A belt drive pulls its slide through a two-piece clamp, and this piece takes the toothed side of the belt. The belt is HTD 3M, 15 mm wide. From the drive's centre line and the rail seat, its tooth roots run at y 9.17 and its width spans z −4.65 to 10.35; the returning run has its tooth tips at y −8. The slide bears on top at z 16, with one M3 screw at y 4.6. The opposite jaw closes from the belt's back with two M3 screws at 5.5 mm either side of the middle, z 13.2. A channel floor lies at z −7.5. The pull reaches 135 N in both directions. Three per machine make 900 a year.

Teeth, not friction, should carry the pull. Six grooves at 3 mm pitch share 135 N, or 22.5 N a tooth, and make the jaw 18 mm long. They are 1.3 mm deep.

The blank is sawn from 6061 flat bar, and the grooves are milled straight across, so no profile cutter is needed. The jaw is 8 mm thick, which leaves 9 mm to the returning run. It reaches from z −5.5 to 16, so it backs the belt's full width and stays 2 mm off the channel floor.

The cross screws pass through 3.4 mm holes about 1 mm above the belt's edge, so the belt isn't pierced. The slide's M3 thread runs down between them, 9 mm deep, with 1.8 mm of metal left in front of the groove floors.

The model, in CadQuery:

```python
"""Toothed jaw."""

import math
import cadquery as cq

PITCH = {3: 0.5, 4: 0.7, 5: 0.8, 6: 1, 8: 1.25}
CLEAR = {3: 3.4, 4: 4.5, 5: 5.5, 6: 6.6, 8: 9}
RAIL_15_TALL = 16  # miniature profile rail 15
TOOTH_PITCH = 3
PULLEY_TEETH = 20
PITCH_R = TOOTH_PITCH * PULLEY_TEETH / (2 * math.pi)
BELT_LAND = PITCH_R - 0.38
JAW_L, JAW_Z, JAW_W, JAW_GROOVE = 6 * TOOTH_PITCH, (-5.5, RAIL_15_TALL), 8, (1.8, 1.3)
JAW_CROSS_X = (-5.5, 5.5)
JAW_CROSS_Z = 13.2
TOOTHED_JAW_Y = 4.6


def tapped(spot, m, depth):
    """A blind thread down from the spot, with the tap drill's hole under it."""
    core, floor = m - PITCH[m], depth + 2 * PITCH[m]
    return (
        cq.Workplane("XZ", origin=spot)
        .polyline([
            (0, 0),
            (m / 2, 0),
            (m / 2, -depth),
            (core / 2, -depth),
            (core / 2, -floor),
            (0, -floor - 0.3 * core),
        ])
        .close()
        .revolve(360, (0, 0), (0, 1))
    )


JAW_CROSS_SCREWS = [(x, JAW_CROSS_Z) for x in JAW_CROSS_X]
JAW_H = JAW_Z[1] - JAW_Z[0]

jaw = cq.Workplane("XY", origin=(0, BELT_LAND - JAW_W, JAW_Z[0])).box(
    JAW_L, JAW_W, JAW_H, centered=(True, False, False)
)
grooves = (
    cq.Workplane("XY", origin=(0, BELT_LAND, JAW_Z[0]))
    .rarray(TOOTH_PITCH, 1, round(JAW_L / TOOTH_PITCH), 1)
    .rect(JAW_GROOVE[0], 2 * JAW_GROOVE[1])
    .extrude(JAW_H)
)
cross_holes = (
    cq.Workplane("XZ", origin=(0, BELT_LAND, 0))
    .pushPoints(JAW_CROSS_SCREWS)
    .circle(CLEAR[3] / 2)
    .extrude(JAW_W)
)

result = (
    jaw.cut(grooves)
    .cut(cross_holes)
    .cut(tapped((0, TOOTHED_JAW_Y, JAW_Z[1]), 3, 9))
)
```
